A wheeled treatment machine has a welded frame with four upright posts. On each side, one member ties the front post to the rear post near the top.

- Posts: 30 x 30 mm square steel tube, 4 mm wall, outer corner radius 8 mm. Their facing sides are 181.5 mm apart.
- The member's centreline lies 20 mm below the post tops and in line with the posts' centres.
- A plastic cover lies against the posts' outer faces, so nothing may stand out beyond them.
- Load: a person pushes the machine with 200 N. Counted as shared by the two sides, that is 100 N along each member.
- Indoor use, wiped with wet cloths; the frame is coated after joining.
- 600 a year.

The load hardly matters: 100 N on about 375 mm² of steel is 0.3 MPa. What counts is an easy joint that stays flush with the posts. I therefore take the posts' own section, 30 x 30 x 4 mm square tube in S235, which also saves stocking another size.

The piece is sawn square at both ends to 181.5 mm and has no holes. Its top and bottom edges meet the flat of the post and take a fillet weld. Its sides run over the post's 8 mm corner radii, which leaves a groove for the weld to fill. The outer face ends level with the posts, and the weld in its groove is ground flush before coating, so the cover lies flat. A flat bar would carry the load too, but it would brace the posts less against twisting.

The model, in CadQuery:

```python
"""Side rail, drawn on end: z runs along it, from the front post's face (z = 0) to the rear post's."""

import math
import cadquery as cq

MOUNT_TILT = 45
BASE_T = 19.05
ARM_PLATE_T = BASE_T
COLUMN = 120
COLUMN_X = ARM_PLATE_T * math.sin(math.radians(MOUNT_TILT))
POST = 30
POST_WALL = 4
POST_X = (COLUMN_X + (COLUMN + POST) / 2, 300)


def box_tube(size, wall, length):
    bore = size - 2 * wall
    inside = cq.Workplane("XY").rect(bore, bore).extrude(length).edges("|Z").fillet(wall)
    return cq.Workplane("XY").rect(size, size).extrude(length).edges("|Z").fillet(2 * wall).cut(inside)


SIDE_LENGTH = POST_X[1] - POST_X[0] - POST

result = box_tube(POST, POST_WALL, SIDE_LENGTH)
```
